Background: a servomotor turns a robot's column through a large spur wheel. The part wanted sits on the motor's shaft and drives that wheel.

Distances run from the motor's flange.
- Shaft: 35 mm across, 58 long, with a key 10 wide that stands 3 mm proud, and an M8 thread in its end.
- Wheel: module 2, 146 teeth, 20° pressure angle, face from 86 to 108 mm. Centre distance is 170 mm.
- Torque: 32 N m all day, 90 N m at peak, reversing, at up to 4,000 rpm.
- It runs in oil.
- The part is fitted together with the motor, and passes a 98 mm hole on its way in.
- Little backlash, as the column must stop where it is told.
- 800 a year.

Centre distance and wheel leave no choice of teeth: 170 − 146 = 24. At peak the tooth force is 90 / 0.024 = 3,750 N, about 250 MPa at the root over a 22 mm face. Reversing load and steady rolling call for a hard skin on a tough core, so it is 16MnCr5, turned, hobbed and case-hardened. The teeth are thinned by only 0.03 mm, and hardening can warp teeth and bore by as much. So the hob leaves 0.1 mm on each flank, and flanks and bore are ground to size after hardening, the flanks with a wheel of at most 100 mm, which stays clear of the sleeve.

The teeth lie beyond the shaft's end, from 85 to 109 mm, which overlaps the wheel by 1 mm each side. Behind them the neck shrinks to 42 mm, below the 43 mm root, so that the hob runs out freely.

The sleeve is 50 across, which leaves 3.6 mm of wall at the keyway's corners. A relief 5 mm long at the bore's end gives the keyway tool somewhere to stop. A 10 mm hole runs through the toothed end for an M8 screw, which pulls the part onto the shaft.

CAD program (build123d, mm):

```python
"""A1 pinion."""

import math
from collections import namedtuple
from dataclasses import dataclass
from build123d import *

def polar(radius, angle):
    return radius * math.cos(math.radians(angle)), radius * math.sin(math.radians(angle))


def ring(diameter, count, start=0):
    return [polar(diameter / 2, start + 360 * k / count) for k in range(count)]


LEAD_IN = 1
Socket = namedtuple("Socket", "thread width up reach")  # turnable angle sockets: M23 takes cores to 2.5 mm2, M40 to 16
M40 = Socket(40, 42, 30, 36)


@dataclass(frozen=True)
class Motor:
    """Flange, spigot, bolt circle and shaft of the 180 and 130 servo frames; keys to DIN 6885."""
    name: str
    square: float
    length: float
    flange: float
    relief: float
    cap: float
    spigot: float
    circle: float
    screw: tuple
    shaft: float
    shaft_length: float
    key: tuple  # width, height above the shaft
    centre_screw: int
    sleeve: float
    seal: tuple
    bearing: tuple
    power: Socket


MAIN_MOTOR = Motor("Main motor", 180, 245, 18, 38, 150, 114.3, 200, (12, 35), 35, 58, (10, 3), 8, 50, (50, 68, 8), (35, 72, 17), M40)
SLEEVE_GAP, SLEEVE_FLOOR = 7, 10  # from the motor's flange to the pinion, and behind the shaft's end


@dataclass(frozen=True)
class Offset:
    """The centre gear, cable tube and offset pinion of a hollow reducer."""
    module: float
    wheel: int
    pinion: int
    face: tuple
    angle: float
    bore: float
    bearing: tuple
    tube: tuple  # bore, seal track, collar
    seal: tuple
    deck: float

    @property
    def distance(self):
        return self.module * (self.wheel + self.pinion) / 2

    @property
    def shoulder(self):
        return self.face[0] - 4

    @property
    def wheel_seat(self):
        return self.bearing[0] + 6

    @property
    def tube_seat(self):
        """Wider than the seal's track, which so passes the carrier untouched."""
        return self.tube[1] + 4


@dataclass(frozen=True)
class Gearbox:
    """A two-stage cycloidal reducer. z = 0 is the face of its case on the motor's housing, +z is toward the output."""
    name: str
    motor: Motor
    motor_z: float
    outside: float
    spigot: float
    back: float
    flange: float
    out: float
    carrier: float
    case_circle: float
    case_count: int
    case_screw: tuple
    rows: tuple  # radius and angles of the carrier's screws in each third
    carrier_screw: tuple
    floor: float
    dowel: tuple
    module: float
    sun: int
    planet: int
    pins: int
    face: tuple
    crank: float
    pinion_screw: int
    offset: Offset = None
    washer: float = 0  # a steel ring under the carrier's screws, where they clamp aluminium

    @property
    def orbit(self):
        return self.module * (self.sun + self.planet) / 2

    @property
    def stage_ratio(self):
        return 1 + self.planet / self.sun * self.pins

    @property
    def ratio(self):
        return self.stage_ratio * (self.offset.wheel / self.offset.pinion if self.offset else 1)

    @property
    def case_spots(self):
        return ring(self.case_circle, self.case_count, 180 / self.case_count)

    @property
    def carrier_spots(self):
        return [polar(radius, angle + third) for third in (0, 120, 240) for radius, angles in self.rows for angle in angles]

    @property
    def race(self):
        """Outside diameter and width of a main bearing."""
        return round((2 * self.spigot + self.carrier) / 3), round((self.back + self.out) / 7)

    @property
    def stack(self):
        """Where the rear bearing, the two discs, the front bearing and the seal begin."""
        front = self.out - PILOT - 10 - self.race[1]
        rear = -self.back + self.race[1] + 4
        top = front if self.offset else min(front, self.face[0] - 10)
        return -self.back, rear + 1, (rear + top) / 2, front, front + self.race[1] + 1

    @property
    def disc(self):
        return self.stack[2] - self.stack[1] - 1

    @property
    def motor_at(self):
        return Pos(*(polar(self.offset.distance, self.offset.angle) if self.offset else (0, 0)), self.motor_z)

    @property
    def teeth(self):
        """Module, teeth, and the pinion's face measured from the motor's flange."""
        module, count, face = (self.offset.module, self.offset.pinion, self.offset.face) if self.offset else (self.module, self.sun, self.face)
        return module, count, face[0] - 1 - self.motor_z, face[1] + 1 - self.motor_z


PILOT = 4
BACKLASH = 0.03
A1 = Gearbox("A1", MAIN_MOTOR, -205, outside=490, spigot=420, back=55, flange=28, out=62, carrier=370, case_circle=460, case_count=24,
             case_screw=(12, 50), rows=((160, (20, 36, 52, 68, 84, 100)),), carrier_screw=(16, 50), floor=28, dowel=polar(120, 60), module=2, sun=78,
             planet=51, pins=52, face=(-77, -59), crank=36, pinion_screw=65,
             offset=Offset(2, 146, 24, face=(-119, -97), angle=45, bore=116, bearing=(130, 165, 18), tube=(100, 110, 119), seal=(110, 130, 12),
                           deck=-175))


def half_section(points, at=Location()):
    """A turned outline of (radius, z) points."""
    with BuildSketch(Plane.XZ) as outline:
        Polygon(*points, align=None)
    return outline.sketch.moved(at)


def gear_outline(module, teeth, addendum=1.0):
    """Involute teeth at 20 degrees, with a tooth on +x."""
    pitch = module * teeth / 2
    base, root, tip = pitch * math.cos(math.radians(20)), pitch - 1.25 * module, pitch + addendum * module
    involute = lambda r: math.tan(math.acos(base / r)) - math.acos(base / r)
    half = lambda r: math.degrees((math.pi * module / 2 - BACKLASH) / (2 * pitch) + involute(pitch) - involute(max(r, base)))
    foot, step = max(base, root), 360 / teeth
    radii = [foot + (tip - foot) * part for part in (0, 0.15, 0.4, 0.7, 1)]
    edges = []
    for k in range(teeth):
        for side in (-1, 1):
            flank = [Vector(polar(r, k * step + side * half(r))) for r in radii]
            edges.append(Edge.make_spline(flank) if teeth < 34 else Edge.make_three_point_arc(*flank[::2]))
            if foot > root:
                edges.append(Edge.make_line(polar(root, k * step + side * half(root)), flank[0]))
        edges.append(Edge.make_three_point_arc(*[polar(tip, k * step + side * half(tip)) for side in (-1, 0, 1)]))
        edges.append(Edge.make_three_point_arc(polar(root, k * step + half(root)), polar(root, (k + 0.5) * step),
                                               polar(root, (k + 1) * step - half(root))))
    return Face(Wire(edges))


def pinion_profile(box):
    """The turned blank from the sleeve's mouth to the end of the teeth; z = 0 on the motor's flange."""
    m, (module, count, start, end) = box.motor, box.teeth
    tip, neck, back = module * (count + 2) / 2, module * (count - 3) / 2, m.shaft_length + SLEEVE_FLOOR
    waist = [(m.sleeve / 2, back - 3), (m.sleeve / 2 - 1, back), (neck + 2, back), (neck, back + 2),
             (neck, start - 2 * (tip - neck))] if start > back else [(m.sleeve / 2, start)]
    return [(m.sleeve / 2 - LEAD_IN, SLEEVE_GAP), (m.sleeve / 2, SLEEVE_GAP + LEAD_IN), *waist, (tip, start), (tip, end)]


def pinion_hole(box):
    return box.motor.centre_screw + (2 if box.motor is MAIN_MOTOR else 1)


KEY_RELIEF = 5
box = A1

m, (module, count, start, end) = box.motor, box.teeth
r, hole, keyway = m.shaft / 2, pinion_hole(box) / 2, m.shaft / 2 + m.key[1] + 0.3
with BuildPart() as pinion:
    revolve(half_section([*pinion_profile(box), (hole, end), (hole, m.shaft_length), (keyway + 0.2, m.shaft_length),
                          (keyway + 0.2, m.shaft_length - KEY_RELIEF), (r, m.shaft_length - KEY_RELIEF), (r, SLEEVE_GAP + LEAD_IN),
                          (r + LEAD_IN, SLEEVE_GAP)]), Axis.Z)
    with BuildSketch(Plane.XY.offset(end)):
        Circle(module * (count + 4) / 2)
        add(gear_outline(module, count, 1.1), mode=Mode.SUBTRACT)
    extrude(amount=start - end - 5 * module, mode=Mode.SUBTRACT)
    with Locations((0, 0, SLEEVE_GAP)):  # DIN 6885 keyway
        Box(keyway, m.key[0], m.shaft_length - KEY_RELIEF + 1 - SLEEVE_GAP, align=(Align.MIN, Align.CENTER, Align.MIN), mode=Mode.SUBTRACT)

result = pinion.part
```
